- Drives the hollow input shaft of a robot's base reducer from a motor beside it.
- Mating pinion: 42 teeth, module 2, 20°, on 140 mm centres. Total play at the pitch line is 0.1 mm, half of it from this gear.
- Shaft, with its seat face as datum: spigot 85.96 mm across and 13 mm high, flange 120 mm, six M5 threads on a 108 mm circle.
- A ball bearing, 100 mm outside, begins 13 mm above the seat, and its fixed housing, 120 mm across, 14 mm above. The room round the gear is 206 mm across.
- Peak torque 50 N m, about 1,820 rpm, frequent reversing, in grease.
- 3,000 a year are needed.

Centres of 140 mm at module 2 call for 140 teeth in the pair, so this gear has 98. Its tips run at 200 mm, 3 mm clear of the room's wall.

At peak the teeth carry 50 / 0.098 = 510 N, which a 12 mm face takes easily. Constant reversing is a matter of wear, so the gear is hobbed from 16MnCr5 and case-hardened. The teeth are thinned by 0.05 mm for this gear's share of the play.

The 86 mm bore centres it on the spigot. Six M5 carry the torque by friction: 50 / 0.054 = 0.93 kN is needed, and even at 5 kN a screw and a friction of 0.12 they hold 3.6 kN. The bearing and its housing lie only 1 to 2 mm above the gear, so the heads sit in counterbores 5.5 mm deep. That leaves 6.5 mm of steel under them.

CAD program (CadQuery, mm):

```python
"""Centre gear."""

import math
import cadquery as cq

LEAD = 0.6  # lead-in chamfers
M5_CLEAR, M5_HEAD = 5.5, 10
J1_MODULE = 2
CENTRE_TEETH = 98
BACKLASH = 0.05  # of the module, in a pair: each gear gives half. With the robot's arm at full reach, this lets the tool stray 0.018 mm each way
CENTRE_CIRCLE = 108
CENTRE_W = 12
CENTRE_BORE = 86
SINK = 5.5
PRESSURE = math.radians(20)


def polar(r, angle):
    return (r * math.cos(math.radians(angle)), r * math.sin(math.radians(angle)))


def half_tooth(module, teeth, r, backlash=BACKLASH / 2):
    """Half the angle that an involute tooth takes up at that radius."""
    roll = math.acos(min(module * teeth / 2 * math.cos(PRESSURE) / r, 1))
    return math.degrees((math.pi / 2 - backlash) / teeth + math.tan(PRESSURE) - PRESSURE - math.tan(roll) + roll)


def involute(module, teeth):
    """The outline of a spur gear with a tooth on +X, its root outside the base circle."""
    pitch = module * teeth / 2
    tip, root = pitch + module, pitch - 1.25 * module
    radii = [root + (tip - root) * k / 4 for k in range(5)]
    halves = [half_tooth(module, teeth, r) for r in radii]
    flank = list(zip(radii, halves))
    step = 360 / teeth

    wheel = cq.Workplane("XY").moveTo(*polar(root, -halves[0]))
    for k in range(teeth):
        a = step * k
        wheel = (
            wheel.spline([polar(r, a - half) for r, half in flank[1:]], includeCurrent=True)
            .threePointArc(polar(tip, a), polar(tip, a + halves[-1]))
            .spline([polar(r, a + half) for r, half in flank[-2::-1]], includeCurrent=True)
            .threePointArc(polar(root, a + step / 2), polar(root, a + step - halves[0]))
        )
    return wheel.close()


wheel = involute(J1_MODULE, CENTRE_TEETH).extrude(CENTRE_W)

# The bore, with its lead-ins
wheel = (
    wheel.faces(">Z")
    .workplane(origin=(0, 0, 0))
    .hole(CENTRE_BORE)
    .edges(cq.selectors.RadiusNthSelector(0))
    .chamfer(LEAD)
)

# Screw holes from above
wheel = (
    wheel.faces(">Z")
    .workplane(origin=(0, 0, 0))
    .polarArray(CENTRE_CIRCLE / 2, 0, 360, 6)
    .cboreHole(M5_CLEAR, M5_HEAD, SINK)
)

result = wheel
```
